One end of the robot's sliding bumper, please. Origin: robot's centre, 150 mm above the floor; this end lies at +y. The body is 510 wide and 640 long with 95 mm corners. The bumper must slide 21 mm toward it, with 3 mm rubber pads between, glued on at x = ±110, z = 9.

Two 10 mm rods along y, at x = ±151 and z = −0.9, bear on its inner side and have M4 threads in their ends. At each side it is welded to a bar 10 thick and 30 high, whose outer face is at x = ±268 and ends at y = 100 in a 45° mitre.

A glued rubber contact edge, 10.6 high and 8 deep, runs along the whole outside and must stand at least 4.5 proud. Its lead goes inward at x = −80. Allow for 170 N anywhere between the rods. 120 a year.

Stroke and pads need 24 mm, so the inner faces lie at x = ±279 and y = 344. One solid 6063 profile, 15 deep and 30 high, is bent into the whole end, which leaves welds only at the side bars. The corners follow the body at a middle radius of 126.5 mm. The knees toward the bars have 60, four times the profile's depth.

A groove 11 high and 3 deep seats the contact edge and leaves 5 mm proud. The rods' countersunk screws sit in the groove's floor, hidden under the rubber. An 8 mm hole lets the lead through.

With 170 N midway between the rods, the moment is 170 × 302 / 4 = 12.8 N m. The full-height 10 mm of the profile alone, 500 mm³, would see 26 MPa.

The outer edges are bevelled. A seam line 0.3 mm deep is milled across each corner. Powder coating follows welding.

CAD program (CadQuery, mm):

```python
"""Bumper hoop."""

import math
import cadquery as cq

BODY_W, BODY_L, BODY_R = 510, 640, 95
BASE_LOW = 156
BUMPER_Z, BUMPER_H, BUMPER_T, BUMPER_GAP = 150, 30, 15, 24
GROOVE_H, GROOVE_DEEP = 11, 3
HOOP_SEAM, HOOP_SEAM_DEEP, HOOP_SEAM_ANGLE = 2, 0.3, 67.5  # a round-bottomed seam line crosses each corner
RECESS_X = 268
RECESS_Y = 100
KNEE_R = 60  # four times the profile's depth
ARM_X = 151
ARM_SPRING_D = 13.2
LEAD_X = 80
LEAD_D = 8
CLEAR = {3: 3.4, 4: 4.5, 5: 5.5, 6: 6.6}
SUNK_HEAD = {3: 6.72, 4: 8.96, 5: 11.2, 6: 13.44}
sin, cos, tan = (lambda a, f=f: f(math.radians(a)) for f in (math.sin, math.cos, math.tan))
HOOP_X, HOOP_Y = BODY_W / 2 + BUMPER_GAP, BODY_L / 2 + BUMPER_GAP
ARM_Z = BASE_LOW - ARM_SPRING_D / 2 - 0.3


def in_corner(r, angle):
    """About the centre of the body's corner at +x, +y."""
    return BODY_W / 2 - BODY_R + r * cos(angle), BODY_L / 2 - BODY_R + r * sin(angle)


HOOP_SECTION = [(-BUMPER_T / 2, -BUMPER_H / 2 + 1), (1 - BUMPER_T / 2, -BUMPER_H / 2), (BUMPER_T / 2 - 4, -BUMPER_H / 2), (BUMPER_T / 2, 5 - BUMPER_H / 2), (BUMPER_T / 2, -GROOVE_H / 2), (BUMPER_T / 2 - GROOVE_DEEP, -GROOVE_H / 2)]
HOOP_SECTION += [(out, -z) for out, z in HOOP_SECTION[::-1]]
HOOP_START = (RECESS_X - BUMPER_T / 2 * cos(45), RECESS_Y + BUMPER_T / 2 * sin(45))
HOOP_KNEE = (HOOP_X + BUMPER_T / 2, HOOP_START[1] + HOOP_X + BUMPER_T / 2 - HOOP_START[0])
HOOP_CORNER = (HOOP_X + BUMPER_T / 2, HOOP_Y + BUMPER_T / 2)
HOOP_R = BODY_R + BUMPER_GAP + BUMPER_T / 2
GROOVE_Y = HOOP_Y + BUMPER_T - GROOVE_DEEP
HOOP_HOLES = [(ARM_Z - BUMPER_Z, sx * ARM_X) for sx in (-1, 1)]  # z, x
HOOP_LEAD = (0, -LEAD_X)
HOOP_END = cq.Plane((*HOOP_START, 0), xDir=(cos(45), -sin(45), 0), normal=(-cos(45), -sin(45), 0))


def hoop_seam(way):
    """The middle line of the seam at way * x: down the chamfer, the face and the other chamfer."""
    (top, high), (face, low) = HOOP_SECTION[-3], HOOP_SECTION[-4]
    out, slope = HOOP_SEAM / 2 - HOOP_SEAM_DEEP, math.degrees(math.atan2(face - top, high - low))
    half = [(top + out * cos(slope), high + out * sin(slope)), (face + out, low + out * tan(slope / 2))]
    return [cq.Vector(way * x, y, z) for r, z in half + [(r, -z) for r, z in half[::-1]] for x, y in [in_corner(HOOP_R + r, HOOP_SEAM_ANGLE)]]


def hoop_line():
    """The middle line of the hoop at +y."""
    (knee_x, knee_y), (x, y) = HOOP_KNEE, HOOP_CORNER
    trim = KNEE_R * tan(45 / 2)
    bend_x, bend_y = knee_x - trim * cos(45), knee_y - trim * sin(45)
    return (
        cq.Workplane("XY")
        .moveTo(*HOOP_START)
        .lineTo(bend_x, bend_y)
        .tangentArcPoint((x, knee_y + trim), relative=False)
        .lineTo(x, y - HOOP_R)
        .tangentArcPoint((x - HOOP_R, y), relative=False)
        .lineTo(HOOP_R - x, y)
        .tangentArcPoint((-x, y - HOOP_R), relative=False)
        .lineTo(-x, knee_y + trim)
        .tangentArcPoint((-bend_x, bend_y), relative=False)
        .lineTo(-HOOP_START[0], HOOP_START[1])
        .wire()
    )


hoop = cq.Workplane(HOOP_END).polyline(HOOP_SECTION).close().sweep(hoop_line())

# the countersink runs out in the groove's wall, under the edge
hoop = (
    hoop.copyWorkplane(cq.Workplane("ZX", origin=(0, GROOVE_Y + 1, 0)))
    .pushPoints(HOOP_HOLES)
    .cskHole(CLEAR[4], SUNK_HEAD[4] + 2, 90, depth=BUMPER_T + 1)
)
hoop = (
    hoop.copyWorkplane(cq.Workplane("ZX", origin=(0, GROOVE_Y, 0)))
    .pushPoints([HOOP_LEAD])
    .hole(LEAD_D, BUMPER_T)
)

for line in (hoop_seam(-1), hoop_seam(1)):
    for start, end in zip(line, line[1:]):
        hoop = hoop.cut(cq.Solid.makeCylinder(HOOP_SEAM / 2, (end - start).Length, start, end - start))

result = hoop
```
